Each wing of a model aeroplane plugs onto its fuselage. A stack of three identical ribs, 9 mm thick in all, ends the wing and holds every fitting.

Positions are aft of the leading edge / above the chord line, in mm:
- joiner sleeve, 26.4 diameter: 78 / 8.7
- locking tongue, 12 wide and 6 high: 38 / 5.7
- electrical plug, 19 x 8: 121 / 5.7
- anti-twist pin, 8 diameter: 188 / 5.7

The wing section is NACA 3413, chord 260 at the root face and 259.4 at the stack's outer face. The skins' inner faces lie 0.15 outside this section. The foam core behind the stack ends at 92% of the chord.

In a 4 g pull-out the sleeve presses on the stack with about 100 N and the pin with up to 20 N. Quantity: 1,200 a year.

At 1,200 a year and with every hole in one plane, the rib is laser-cut from 3 mm plywood. One drawing places all four fittings, so wings interchange.

The outline is the section at the stack's outer face, the smallest of the three, drawn in by 0.15 mm. All three ribs can then be the same and none stands proud of the skins. It stops at 92% of the chord with the core.

The holes have 0.2 mm of play for glue: 26.6 mm for the sleeve, 8.2 mm for the pin, 12.2 x 6.2 mm for the tongue and 19.2 x 8.2 mm for the plug. Above the sleeve only 2 mm of wood remains, the thinnest place. The bearing stress is low, though: 100 / (26.4 × 9) = 0.4 MPa over the stack.

A window of 38 x 12 mm between plug and pin removes wood that carries little. It leaves over 7 mm to each neighbour.

The model, in CadQuery:

```python
"""Root rib. Three are laminated in each root."""

import math
import cadquery as cq

PLAY = 0.2
PLY = 3
SPAN, ROOT_X, ROOT_Y, ROOT_Z, DIHEDRAL = 2600, 116, 372, -8.7, 0.5
PANEL = SPAN / 2 - ROOT_X
ROOT_CHORD, TIP_CHORD, SWEEP = 260, 185, 40
CAMBER, CAMBER_AT, THICKNESS = 0.03, 0.4, 0.13  # NACA 3413
RIB_OUT = -0.15
CORE_END = 0.92
JOINER_Y = 450
SLEEVE_D = 26.4
RETAINER_Y = 410
PLUG_Y = 493
PIN_Y = 560
ROOT_FITTING_Z = -3
PIN_D = 8
RETAINER = (12, 6)
WING_PLUG = (19, 8)


def half_thickness(u):
    """NACA four-digit thickness at chord fraction u, for a section as thick as it is long."""
    return 5 * (0.2969 * math.sqrt(u) - 0.126 * u - 0.3516 * u ** 2 + 0.2843 * u ** 3 - 0.1036 * u ** 4)


def wing_chord(x):
    return ROOT_CHORD + (TIP_CHORD - ROOT_CHORD) * x / PANEL


def wing_point(x, u, side, out=0.0):
    """A point of the core's upper (1) or lower (-1) face or its camber line (0), moved out square to the face."""
    def on(u):
        camber = CAMBER * (1 - ((u - CAMBER_AT) / (CAMBER_AT if u < CAMBER_AT else 1 - CAMBER_AT)) ** 2)
        return cq.Vector(SWEEP * x / PANEL + u * wing_chord(x), (camber + side * THICKNESS * half_thickness(u)) * wing_chord(x))
    way = (on(u + 1e-6) - on(u)).normalized()
    point = on(u) + (cq.Vector(-way.y, way.x) * side if u else cq.Vector(-1, 0)) * out
    return (point.x, point.y)


def face_points(point, x, side, u0=0.0, u1=1.0, out=0.0, count=16):
    """Points along one face of an airfoil, closer together toward the nose."""
    return [point(x, (math.sqrt(u0) + (math.sqrt(u1) - math.sqrt(u0)) * k / count) ** 2, side, out) for k in range(count + 1)]


def on_rib(y, z, x):
    """Where a fitting's axis passes the rib at span station x."""
    tilt = math.radians(DIHEDRAL)
    return (y - ROOT_Y, (z - ROOT_Z) * math.cos(tilt) - x * math.sin(tilt))


x = 3 * PLY
upper = face_points(wing_point, x, 1, 0, CORE_END, RIB_OUT)
lower = face_points(wing_point, x, -1, 0, CORE_END, RIB_OUT)[::-1]

rib = (
    cq.Workplane("XY")
    .workplane(offset=-PLY / 2)
    .spline(upper, parameters=list(range(len(upper))))
    .lineTo(*lower[0])
    .spline(lower, parameters=list(range(len(lower))))
    .wire()
    .moveTo(*on_rib(JOINER_Y, 0, x / 2))
    .circle((SLEEVE_D + PLAY) / 2)
    .moveTo(*on_rib(PIN_Y, ROOT_FITTING_Z, x / 2))
    .circle((PIN_D + PLAY) / 2)
    .moveTo(*on_rib(RETAINER_Y, ROOT_FITTING_Z, x / 2))
    .rect(RETAINER[0] + PLAY, RETAINER[1] + PLAY)
    .moveTo(*on_rib(PLUG_Y, ROOT_FITTING_Z, x / 2))
    .rect(WING_PLUG[0] + PLAY, WING_PLUG[1] + PLAY)
    .extrude(PLY)
)

window = (
    cq.Workplane("XY")
    .box(176 - 138, 12, 2 * PLY)
    .edges("|Z")
    .fillet(5)
    .translate(((138 + 176) / 2, 12 / 2, 0))
)

result = rib.cut(window)
```
